- Keeps hands and hanging cables out of a slow but very strong gear pair inside a welding positioner's base.
- Datum: the gear's centre, and the inner face of the wall beside it.
- Gear: 372 mm across, teeth 86 to 161 from the wall. Its 135 mm hub and shaft run on inward.
- The pinion below lies 80 to 175 from the wall and rises to 173 below the centre. It is already screened in front by a panel that ends 208 below the centre.
- A tilting cradle sweeps past 200 from the wall.
- The wall has M8 threads 230 in front (153 below and 117 above the centre), and 215 above (162 in front and 168 behind).
- Rear and underside are closed off by the base.
- It must go on and come off with the shaft in place, from the front.
- It also carries a clamp for three heavy cables near the wall.

Only three sides are open to a hand: the front, the top and the side facing the cradle. One sheet of 3 mm S235, laser-cut and folded, covers all three but for a slot in the side plate, and two 30 mm tabs lie against the wall over its threads.

The side plate's outer face stands 182 from the wall. That leaves 18 to the cradle outside and, inside, 18 to the gear's teeth but only 4 to the pinion's. The front passes 23 clear of the gear and the top almost 8. The lower edge stops 5 above the panel, so no finger-wide gap opens there.

The shaft can't be removed, so the side plate has a slot, 147 wide and open to the rear. The guard slides backward over the hub with 6 to spare on each side. Behind the hub, though, the slot stays open, 147 high and 141 long, and a hand can reach the teeth through it. So a closing plate is asked of the base's designer, as a piece of its own: 3 mm sheet, 187 high and 208 long, with a half-round notch 147 wide for the hub. Four M5 threads tapped in the side plate, 167 apart in height and 168 in length, hold it over the slot by M5x8 button-head screws, whose ends stay 16 clear of the gear's teeth. It goes on last and comes off first, and leaves 12 to the cradle. Until it is on, the drive mustn't run. The front face is stiffened by its two bends, which makes it the place for the cable clamp. The cut edges are broken by 0.3.

The model, in CadQuery:

```python
"""Gear guard. Its side plate lies on z = 0, x up from the floor and y to the rear from the cradle's tilt axis; it slides in from the front, over the gear's hub.
The gear's centre is at x = 723.4, y = 651.7, and the wall's inner face at z = 182."""

from math import cos, radians, sin
import cadquery as cq


def polar(radius, angle, centre=(0, 0)):
    return centre[0] + radius * cos(radians(angle)), centre[1] + radius * sin(radians(angle))


CLEAR = {3: 3.4, 4: 4.5, 5: 5.5, 6: 6.6, 8: 9, 10: 11, 12: 13.5, 16: 17.5, 20: 22, 24: 26}  # ISO 273
EDGE_BREAK = 0.3  # ISO 13715, on the cut edges that a hand meets
AXIS_Z = 1000
MODULE = 6
SECTOR_TEETH, TILT_PINION_TEETH = 206, 30


def centres(one, other):
    return MODULE * (one + other) / 2


LEG_H = 180
FOOT_T = 15
BASE_TOP = FOOT_T + LEG_H
WALL_X = 600
COVER_T = 3
PANEL_Y = 440
PANEL_H = 320
SHAFT_ANGLE = -23
SHAFT_AT = polar(centres(SECTOR_TEETH, TILT_PINION_TEETH), SHAFT_ANGLE, (0, AXIS_Z))
HUB_D = 135
SHIELD_X, SHIELD_FOOT, SHIELD_TOP, SHIELD_REAR, SHIELD_TAB, SHIELD_SLOT = 418, BASE_TOP + PANEL_H + 5, 920, 860, 30, HUB_D + 12
SHIELD_SCREWS = [*[(PANEL_Y - 18, z) for z in (570, 840)], *[(y, SHIELD_TOP + 18) for y in (490, 820)]]
CLOSING_SCREWS = [(y, SHAFT_AT[1] + s * (SHIELD_SLOT + 20) / 2) for y in (672, 840) for s in (1, -1)]  # they hold the closing plate over the slot behind the hub


def bent_section(workplane, end, corner, side, tab, t):
    """The section of bent sheet: a plate from end to corner, a flange up to the height tab, and a tab turned out to that side (1 or -1)."""
    bend = 2 * t
    lip = corner + side * SHIELD_TAB
    return (
        workplane.moveTo(end, 0)
        .lineTo(corner - side * bend, 0)
        .tangentArcPoint((corner, bend), relative=False)
        .lineTo(corner, tab - t)
        .tangentArcPoint((corner + side * t, tab), relative=False)
        .lineTo(lip, tab)
        .lineTo(lip, tab + t)
        .lineTo(corner + side * t, tab + t)
        .tangentArcPoint((corner - side * t, tab - t), relative=False)
        .lineTo(corner - side * t, bend)
        .tangentArcPoint((corner - side * bend, t), relative=False)
        .lineTo(end, t)
        .close()
    )


def break_edges(part, t, edge=EDGE_BREAK):
    """Chamfers the cut edges of sheet of that thickness."""
    # only the cut faces have edges as long as the sheet is thick
    cut_faces = part.faces().filter(lambda f: any(abs(e.Length() - t) < 1e-3 for e in f.Edges()))
    return cut_faces.edges().filter(lambda e: e.Length() > 1.01 * t).chamfer(edge)


tab, bend = WALL_X - SHIELD_X - COVER_T, 2 * COVER_T

front = bent_section(
    cq.Workplane("YZ").workplane(offset=SHIELD_FOOT), SHIELD_REAR, PANEL_Y, -1, tab, COVER_T
).extrude(SHIELD_TOP - bend - SHIELD_FOOT)
top = bent_section(
    cq.Workplane("XZ").workplane(offset=-SHIELD_REAR), SHIELD_FOOT, SHIELD_TOP, 1, tab, COVER_T
).extrude(SHIELD_REAR - bend - PANEL_Y)
slot = (
    cq.Workplane("XY")
    .center(SHAFT_AT[1], SHIELD_REAR)
    .slot2D(2 * (SHIELD_REAR - SHAFT_AT[0]) + SHIELD_SLOT, SHIELD_SLOT, 90)
    .extrude(COVER_T)
)
guard = break_edges(front.union(top).cut(slot), COVER_T)

# the round holes keep their edges
drilling = cq.Workplane("XY", origin=(0, 0, tab + COVER_T))
guard = guard.copyWorkplane(drilling).pushPoints([(z, y) for y, z in SHIELD_SCREWS]).hole(CLEAR[8])
guard = guard.copyWorkplane(drilling).pushPoints([(z, y) for y, z in CLOSING_SCREWS]).hole(5)  # tapped M5

result = guard
```
